Outboard of the gearbox, the mower's drive shaft needs a bearing close to the track sprocket. Design its housing.

Datum is the outer face of the 10 mm drive plate. The plate has a bore of 80 mm; the gearbox's spigot fills its inner 3 mm. Four M8 screws on a 95 mm circle pass through the plate into the gearbox.

The bearing is a 25 × 52 × 15 mm ball bearing with a rubber seal on each side, from 43 to 58 mm outboard. It alone locates the shaft, in both directions. Inboard of it the shaft has a collar of 32 mm. The sprocket's hub is 38 mm in diameter up to 67 mm, then 52 mm. The track runs round all this at a radius of 108 mm.

The track pulls with up to 1,750 N, 95 mm outboard. The gearbox steadies the shaft 63 mm inboard, so the bearing sees about 2,430 N. Mud packs in here.

Everything here is round and must share one axis, so the housing is turned from hollow C45 bar.

A spigot of 79.97 mm, 4 mm long, enters the plate's bore. With the gearbox's 3 mm it uses 7 of the 10 mm, so bearing and gearbox centre in the same hole. The flange is 114 × 8 mm with four 9 mm holes, and the gearbox's own screws clamp it.

The body is 64 mm outside and 65 mm long, which stops 2 mm short of the hub's step. Its 44 mm bore clears the collar and leaves a 4 mm shoulder for the outer ring. The seat is 52.02 mm, since this ring stands still. A groove of 55 × 2.15 mm behind the bearing takes a circlip, so the shaft is held both ways.

At the flange the bearing load bends the body with 2,430 × 42.5 N mm over 20,000 mm³, only 5 MPa. The wall is there for stiffness and for the groove.

The model, in build123d:

```python
"""Bearing housing."""

import math
from build123d import *

DRIVE_BEARING = (25, 52, 15)
GEAR_SPIGOT = 80
GEAR_PCD = 95
SPIGOT_FIT = 0.03  # gearbox and bearing housing centre in one bore of the drive plate
HOUSING_FLANGE_D, HOUSING_FLANGE_T, HOUSING_D, HOUSING_L, HOUSING_BORE, HOUSING_SPIGOT = 114, 8, 64, 65, 44, 4
BEARING_SEAT, CIRCLIP_SLOT = 43, 2.15  # from the housing's flange to the bearing's shoulder
CLEAR = {3: 3.4, 4: 4.5, 5: 5.5, 6: 6.6, 8: 9, 10: 11, 12: 13, 16: 17}
INTERNAL_CIRCLIP_GROOVE = 55  # groove diameter
UP = (Align.CENTER, Align.CENTER, Align.MIN)


def polar(radius, degrees, about=(0, 0)):
    return (about[0] + radius * math.cos(math.radians(degrees)), about[1] + radius * math.sin(math.radians(degrees)))


def rounded(points):
    """A closed outline through corners (u, v) or (u, v, radius)."""
    with BuildSketch() as outline:
        with BuildLine():
            for run in corner_runs([p[:2] for p in points], [p[2] if len(p) > 2 else 0 for p in points], True):
                Line(*run) if len(run) == 2 else ThreePointArc(*run)
        make_face()
    return outline.sketch


def corner_runs(points, radii, closed):
    """Lines (two points) and arcs (three) along a polyline with rounded corners."""
    points, corners = [Vector(p) for p in points], []
    for k, (p, r) in enumerate(zip(points, radii)):
        if not r:
            corners.append((p,))
            continue
        back, on = (points[k - 1] - p).normalized(), (points[(k + 1) % len(points)] - p).normalized()
        half = math.acos(back.dot(on)) / 2
        corners.append((p + back * r / math.tan(half), p + (back + on).normalized() * (r / math.sin(half) - r), p + on * r / math.tan(half)))
    lines = [(a[-1], b[0]) for a, b in zip(corners, corners[1:] + corners[:closed]) if (a[-1] - b[0]).length > 1e-6]
    return lines + [c for c in corners if len(c) == 3]


def turned(points):
    """A solid of revolution about z from its half section (radius, z)."""
    with BuildPart() as piece:
        with BuildSketch(Plane.XZ):
            add(rounded(points))
        revolve(axis=Axis.Z)
    return piece.part


GEAR_BOLTS = [polar(GEAR_PCD / 2, 45 + 90 * k) for k in range(4)]
SPIGOT_R = (GEAR_SPIGOT - SPIGOT_FIT) / 2
HOUSING_OUTSIDE = [(SPIGOT_R - 0.5, -HOUSING_SPIGOT), (SPIGOT_R, 0.5 - HOUSING_SPIGOT), (SPIGOT_R, 0), (HOUSING_FLANGE_D / 2, 0),
                   (HOUSING_FLANGE_D / 2, HOUSING_FLANGE_T), (HOUSING_D / 2 + 3, HOUSING_FLANGE_T), (HOUSING_D / 2, HOUSING_FLANGE_T + 3), (HOUSING_D / 2, HOUSING_L - 1), (HOUSING_D / 2 - 1, HOUSING_L)]
SEAT_R, SEAT_END = DRIVE_BEARING[1] / 2 + 0.01, BEARING_SEAT + DRIVE_BEARING[2]  # H7: the outer ring stands still, between the shoulder and a circlip
HOUSING_INSIDE = [(SEAT_R + 1, HOUSING_L), (SEAT_R, HOUSING_L - 1), (SEAT_R, BEARING_SEAT), (HOUSING_BORE / 2, BEARING_SEAT), (HOUSING_BORE / 2, -HOUSING_SPIGOT)]

with BuildPart() as housing:
    add(turned(HOUSING_OUTSIDE + HOUSING_INSIDE))
    with Locations((0, 0, SEAT_END)):
        Cylinder(INTERNAL_CIRCLIP_GROOVE / 2, CIRCLIP_SLOT, align=UP, mode=Mode.SUBTRACT)
    with Locations(*GEAR_BOLTS):
        Hole(CLEAR[8] / 2)

result = housing.part
```
